Please design the upright that separates two columns of drive carriers in a 1U server. Datum: its right-hand face is x = 0, the rack ears' front face y = 0, the chassis underside z = 0.

The floor is 1 mm thick with its top at z = 1. The cage roof's underside is at z = 35.4, and the backplane starts at y = 128.5. Carriers on both sides have their undersides at z = 1 and 18.2, with 0.3 mm side play. Each must stop when the rear of its front wall reaches y = 14.5. That wall is 16.8 high, but only 15.2 at its left end, up to 3.1 from the face of the upright there; the carrier behind it is 15.8.

The right-hand carriers' levers swing a claw in, at y 4.5 to 7.5 and 6.8 to 10.6 above the carrier's underside, and pull forward on this part with up to 45 N. On opening, they push on its front edge. The outermost upright stands 3.8 from the side wall, where rivet tails come through at y 35 and 110, z 29.5. We need 24,000 a year.

The upright has to guide, carry and latch carriers within a thin wall, so I make it from 1 mm galvanised steel in a progressive die.

Ledges lanced from the sheet carry the upper carriers and project 2.7 mm, which still fits the 3.8 mm beside the side wall. The same metal can't bend both ways, so three ledges go left and three right, in turn, at 18.5 mm pitch. A seventh, at the mouth, supports a carrier as it enters. The first left ledge and the top flange both start at y = 14.5 and stop the carriers' front walls.

Each claw gets a window 4.8 mm high. The bar in front of it is 2.2 mm deep: 45 x 4.8 / 8 = 27 Nmm on 0.81 mm³ gives 33 MPa.

Three tabs are staked into countersinks in the floor, and the top flange takes two flush rivets. Two 5 mm holes clear the side wall's rivet tails.

The part in CadQuery (millimetres):

```python
"""Divider."""

import cadquery as cq

T = 1
BEND = 1
PLAY = 0.2
RELIEF = 1.2
SINK_D, HOLE = 4.6, 3.2  # countersink and hole of the flush rivets
ROW = 17.2
CAGE_FRONT = 2.2
ROWS = [T, T + ROW]
ROOF = T + 2 * ROW  # underside of the cage roof
DIVIDER_TABS = (12, 62, 112)  # staked in the floor
DIVIDER_RIVETS = [(-T - 6, y) for y in (28, 104)]
BLOCK_Y = (13, 14.5)
CLAW_Y = (4.5, 7.5)
CLAW_Z = (6.8, 10.6)
BOARD_Y = 128.5
LEFT, RIGHT = -1, 1
ROOF_RIVETS = [(35, 29.5), (110, 29.5)]
LEDGE = {"w": 14, "l": 3.2}
MOUTH_LEDGE = {**LEDGE, "w": 9}


def block(x, y, z):
    """A box between two values on each axis."""
    size = [b - a for a, b in (x, y, z)]
    return cq.Workplane("XY", origin=(x[0], y[0], z[0])).box(*size, centered=False)


def lance(body, form, y, z, way):
    """Cuts a ledge free on three sides and bends it square to the sheet."""
    w, l = form["w"], form["l"]
    span = (y - w / 2, y + w / 2)
    reach = sorted((-T / 2, -T / 2 + way * l))
    top = z + l / 2
    room = block((-T, 0), span, (z - l / 2, top))
    metal = block(reach, span, (top - T / 2, top + T / 2))
    return body.cut(room).union(metal)


# sheet folded over at the top
divider = (
    cq.Workplane("XZ", origin=(0, BOARD_Y - 5, 0))
    .moveTo(-T, T)
    .lineTo(0, T)
    .lineTo(0, ROOF - T - BEND)
    .tangentArcPoint((-T - BEND, ROOF), relative=False)
    .lineTo(-T - 12, ROOF)
    .lineTo(-T - 12, ROOF - T)
    .lineTo(-T - BEND, ROOF - T)
    .tangentArcPoint((-T, ROOF - T - BEND), relative=False)
    .close()
    .extrude(BOARD_Y - 5 - BLOCK_Y[1])
)
divider = divider.union(block((-T, 0), (CAGE_FRONT, BOARD_Y - 0.1), (T, ROOF - 3)))
divider = divider.union(block((-T, 0), (CAGE_FRONT, BLOCK_Y[1] - RELIEF), (T, ROOF)))

# tabs, spread into the floor's countersinks
half = [(1.45, T), (1.45, 0.7), (2.2, 0)]
outline = half[::-1] + [(-y, z) for y, z in half]
for tab in DIVIDER_TABS:
    divider = divider.union(
        cq.Workplane("YZ", origin=(-T, tab, 0)).polyline(outline).close().extrude(T)
    )

# room for the unset rivets
divider = divider.cut(
    cq.Workplane("YZ", origin=(-T, 0, 0)).pushPoints(ROOF_RIVETS).circle(5 / 2).extrude(T)
)

for z in ROWS:  # windows for the levers' claws
    divider = divider.cut(
        block((-T, 0), (CLAW_Y[0] - PLAY / 2, BLOCK_Y[0]), (z + CLAW_Z[0] - 0.5, z + CLAW_Z[1] + 0.5))
    )

z = ROWS[1] - (T + LEDGE["l"]) / 2
ys = [BLOCK_Y[1] + LEDGE["w"] / 2 + 18.5 * i for i in range(6)]
divider = lance(divider, MOUTH_LEDGE, CAGE_FRONT + 1.5 + MOUTH_LEDGE["w"] / 2, z, RIGHT)
for i, y in enumerate(ys):
    divider = lance(divider, LEDGE, y, z, RIGHT if i % 2 else LEFT)

# countersunk from the underside of the flange
divider = (
    divider.copyWorkplane(cq.Workplane("YX", origin=(0, 0, ROOF - T)))
    .pushPoints([(y, x) for x, y in DIVIDER_RIVETS])
    .cskHole(HOLE, SINK_D, 90)
)

result = divider
```
